- The shaft of a 3,000 rpm servo motor, 5,000 at most. Distances in mm from the mounting face, positive rearward.
- Output end: 24 h6 x 40, tip at -45, key 8 x 7 x 32, M8 thread 16 deep.
- Lip seal: 30 bore, -2.5 to 4.5.
- Front bearing: 30 bore, 8 to 24, held both ways. Rear bearing: 20 bore, 138 to 152, sliding in its housing.
- Magnet cores: 28 bore, 37.5 to 127.5, with keyways for a 5 x 5 x 56 key.
- Balance rings, 5 long, against both ends of the cores: bores 32 front, 26 rear, shrunk on.
- Encoder hub: 9 bore, 157 to 180.5, 3 x 3 x 10 key, clamped by an M8 nut. All keys in line.
- Loads: 686 N radial at the tip, 196 N axial, 19.1 N m.
- 6,000 a year.

Turned C45 is enough: at the relief beside the output end, 686 N × 40 mm over 1,273 mm³ gives 22 MPa. C45 also hardens by induction, which the seal's track needs.

A 36 mm collar from 24 to 32.5 stops the front bearing, and a circlip groove at 6.4 holds it from the other side. Behind the collar the seats step down: 32, 28, 26, 20, 19 and 9. Each ring or core slides freely over the smaller seats before it reaches its own. Relief grooves let the grinding wheel run out at the shoulders. Grinding between centres also needs a 60° centre at each end. At the tip the M8 hole serves: a plain 0.3 chamfer at 45° would meet the grinder's centre only along an edge, so the hole's mouth is countersunk at 60° to 11 mm across, which is 3.6 deep in the 6.8 tapping hole. Tapped 16 deep, the hole would keep only 12.4 of full thread, so it is tapped 20 deep and drilled 22, which leaves 16.4.

The three keyways lie in line and are milled in one clamping. Two pockets, 8 x 13 and 4 deep, at 47 and 118, lie in the same line and offset the weight of the cores' key. The tail ends in an M8 thread for the hub's nut.

The part in build123d (millimetres):

```python
"""Shaft."""

import math
from build123d import *

LEAD = 0.5  # lead-in chamfers
BREAK = 0.3  # broken edges
SLIP = 0.03  # a spigot under its bore
BEARING_FIT = 0.012
RING_FIT = 0.07
KEY_FIT = 0.02
BONDED_SEAT = 0.02
PITCH = {2.5: 0.45, 3: 0.5, 4: 0.7, 8: 1.25}
TAP_DRILL = {2.5: 2.05, 3: 2.5, 4: 3.3, 8: 6.8}
DRILL_POINT = 0.3  # length of a 118 degree point, in diameters
FRONT_BEARING, FRONT_BEARING_AT = (30, 62, 16), 8  # 6206
REAR_BEARING, REAR_BEARING_AT = (20, 47, 14), 138  # 6204
SEAL = (30, 45, 7)
CLIP = dict(thick=1.5, groove=28.6, slot=1.6, lug=5, band=3.5, gap=4.2, wide=4, eye=2)  # DIN 471 30 x 1.5
STACK_AT = 37.5
STACK_L = 90
STACK_END = STACK_AT + STACK_L
SHAFT_TIP, SHAFT_END_D, SHAFT_END_L, END_THREAD = -45, 24, 40, 20
END_CENTRE_D = 11  # 60 degree centre in the end thread's mouth, for grinding; 16.4 of full thread is left behind it
KEY = dict(wide=8, high=7, long=32, deep=4)
KEY_FROM_TIP = 1.5
CORE_KEY, HUB_KEY = dict(wide=5, high=5, long=56, deep=3, hub=2.2), dict(wide=3, high=3, long=10, deep=1.8, hub=1.4)
BALANCE_POCKET = dict(wide=8, long=13, deep=4, apart=71)  # one at each end of the core's key: they offset its weight
COLLAR_D, FRONT_RING_SEAT_D, CORE_SEAT_D, REAR_RING_SEAT_D = 36, 32, 28, 26  # steps: only the last 5 to 10 of a ring's way are tight
NECK_D, TAIL_D, TAIL_END = 19, 9, 192.5
RELIEF_W, RELIEF_DEPTH, THREAD_RELIEF_W, THREAD_RELIEF_D, CENTRE_D = 2, 0.25, 2.5, 6.2, 3.5
BALANCE_T = 5
HUB_AT = 157
HUB_L = 23.5


def tan(degrees):
    return math.tan(math.radians(degrees))


def outline(points, plane=Plane.XY):
    """A sketch through points (x, y), or (x, y, radius) where the corner is rounded."""
    with BuildSketch(plane) as sketch:
        Polygon(*[p[:2] for p in points], align=None)
        for x, y, radius in (p for p in points if len(p) == 3):
            fillet(sketch.vertices().sort_by_distance((x, y, 0))[0], radius)
    return sketch.sketch


def section(points):
    """The half section of a round piece, through points (radius, z)."""
    return outline(points, Plane.XZ)


def drill_depth(size, thread):
    """Depth of the full diameter under a blind thread."""
    return thread + 1.6 * PITCH[size]


def blind_thread(size, thread):
    """The room of a countersunk, blind tapped hole, from z = 0 down."""
    drill, deep = TAP_DRILL[size], drill_depth(size, thread)
    with BuildPart() as hole:
        revolve(section([(0, 0), (size / 2 + BREAK, 0), (size / 2, -BREAK), (size / 2, -thread), (drill / 2, -thread), (drill / 2, -deep), (0, -deep - DRILL_POINT * drill)]), Axis.Z)
    return hole.part


def facing_front(z):
    """A face at z that looks toward the shaft's end."""
    return Plane((0, 0, z), x_dir=(1, 0, 0), z_dir=(0, 0, -1))


FRONT_SHOULDER = FRONT_BEARING_AT + FRONT_BEARING[2]
SHOULDER_AT = SHAFT_TIP + SHAFT_END_L
FRONT_RING_AT, CORE_SEAT_END = STACK_AT - BALANCE_T, STACK_END - RELIEF_W
REAR_BEARING_END, HUB_END = REAR_BEARING_AT + REAR_BEARING[2], HUB_AT + HUB_L
THREAD_AT = HUB_END - 2
END_R, TRACK_SEAL_R, FRONT_R = (SHAFT_END_D - 0.006) / 2, (SEAL[0] - 0.01) / 2, (FRONT_BEARING[0] + BEARING_FIT) / 2
FRONT_RING_R, CORE_R, REAR_RING_R = (FRONT_RING_SEAT_D + RING_FIT) / 2, (CORE_SEAT_D - BONDED_SEAT) / 2, (REAR_RING_SEAT_D + RING_FIT) / 2
REAR_R, TAIL_R = (REAR_BEARING[0] + BEARING_FIT) / 2, (TAIL_D - SLIP) / 2
SHAFT_FRONT_LINE = [
    (END_R - 1, SHAFT_TIP), (END_R, SHAFT_TIP + 1), (END_R, SHOULDER_AT), (TRACK_SEAL_R - 0.8, SHOULDER_AT), (TRACK_SEAL_R, SHOULDER_AT + 2),
    (TRACK_SEAL_R, FRONT_BEARING_AT - 1), (FRONT_R, FRONT_BEARING_AT - 0.5), (FRONT_R, FRONT_SHOULDER),
    (COLLAR_D / 2 - BREAK, FRONT_SHOULDER), (COLLAR_D / 2, FRONT_SHOULDER + BREAK), (COLLAR_D / 2, FRONT_RING_AT - BREAK)]
SHAFT_REAR_LINE = [
    (3, TAIL_END), (4, TAIL_END - 1), (4, THREAD_AT), (TAIL_R, THREAD_AT - 1), (TAIL_R, HUB_AT),
    (NECK_D / 2 - BREAK, HUB_AT), (NECK_D / 2, HUB_AT - BREAK), (NECK_D / 2, REAR_BEARING_END + 1.5), (REAR_R, REAR_BEARING_END), (REAR_R, REAR_BEARING_AT),
    (REAR_RING_R - BREAK, REAR_BEARING_AT), (REAR_RING_R, REAR_BEARING_AT - 1), (REAR_RING_R, CORE_SEAT_END),
    (CORE_R - BREAK, CORE_SEAT_END), (CORE_R, CORE_SEAT_END - 1), (CORE_R, STACK_AT),
    (FRONT_RING_R - BREAK, STACK_AT), (FRONT_RING_R, STACK_AT - LEAD), (FRONT_RING_R, FRONT_RING_AT), (COLLAR_D / 2 - BREAK, FRONT_RING_AT)]
SHAFT_FRONT_GROOVES = [(END_R - RELIEF_DEPTH, SHOULDER_AT - RELIEF_W, RELIEF_W), (CLIP["groove"] / 2, FRONT_BEARING_AT - CLIP["slot"], CLIP["slot"]), (FRONT_R - RELIEF_DEPTH, FRONT_SHOULDER - RELIEF_W, RELIEF_W)]
SHAFT_REAR_GROOVES = [
    (THREAD_RELIEF_D / 2, THREAD_AT, THREAD_RELIEF_W),
    *[(r - RELIEF_DEPTH, at, RELIEF_W) for r, at in ((TAIL_R, HUB_AT), (REAR_R, REAR_BEARING_AT), (REAR_RING_R, CORE_SEAT_END), (CORE_R, STACK_AT), (FRONT_RING_R, FRONT_RING_AT))]]
KEYWAYS = [(key, d / 2 - key["deep"], at) for key, d, at in (
    (KEY, SHAFT_END_D, SHAFT_TIP + KEY_FROM_TIP + KEY["long"] / 2), (CORE_KEY, CORE_SEAT_D, STACK_AT + STACK_L / 2), (HUB_KEY, TAIL_D, (HUB_AT + THREAD_AT) / 2))]
BALANCE_FLOOR = CORE_SEAT_D / 2 - BALANCE_POCKET["deep"]
BALANCE_POCKETS_AT = [STACK_AT + (STACK_L + way * BALANCE_POCKET["apart"]) / 2 for way in (-1, 1)]

with BuildPart() as shaft:
    revolve(section([(0, SHAFT_TIP), *SHAFT_FRONT_LINE, *reversed(SHAFT_REAR_LINE), (CENTRE_D / 2, TAIL_END), (0, TAIL_END - CENTRE_D / 2 / tan(30))]), Axis.Z)
    for root, edge, width in SHAFT_FRONT_GROOVES + SHAFT_REAR_GROOVES:
        revolve(section([(root, edge), (root + 2, edge), (root + 2, edge + width), (root, edge + width)]), Axis.Z, mode=Mode.SUBTRACT)
    with Locations(facing_front(SHAFT_TIP)):
        add(blind_thread(8, END_THREAD), mode=Mode.SUBTRACT)
        Cone(TAP_DRILL[8] / 2, END_CENTRE_D / 2, (END_CENTRE_D - TAP_DRILL[8]) / 2 / tan(30), align=(Align.CENTER, Align.CENTER, Align.MAX), mode=Mode.SUBTRACT)
    for key, floor, at in KEYWAYS:
        with BuildSketch(Plane.YZ.offset(floor)), Locations((0, at)):
            SlotOverall(key["long"], key["wide"] - KEY_FIT, rotation=90)
        extrude(amount=key["high"], mode=Mode.SUBTRACT)
    with BuildSketch(Plane.YZ.offset(BALANCE_FLOOR)), Locations(*[(0, at) for at in BALANCE_POCKETS_AT]):
        SlotOverall(BALANCE_POCKET["long"], BALANCE_POCKET["wide"], rotation=90)
    extrude(amount=BALANCE_POCKET["deep"], mode=Mode.SUBTRACT)

result = shaft.part
```
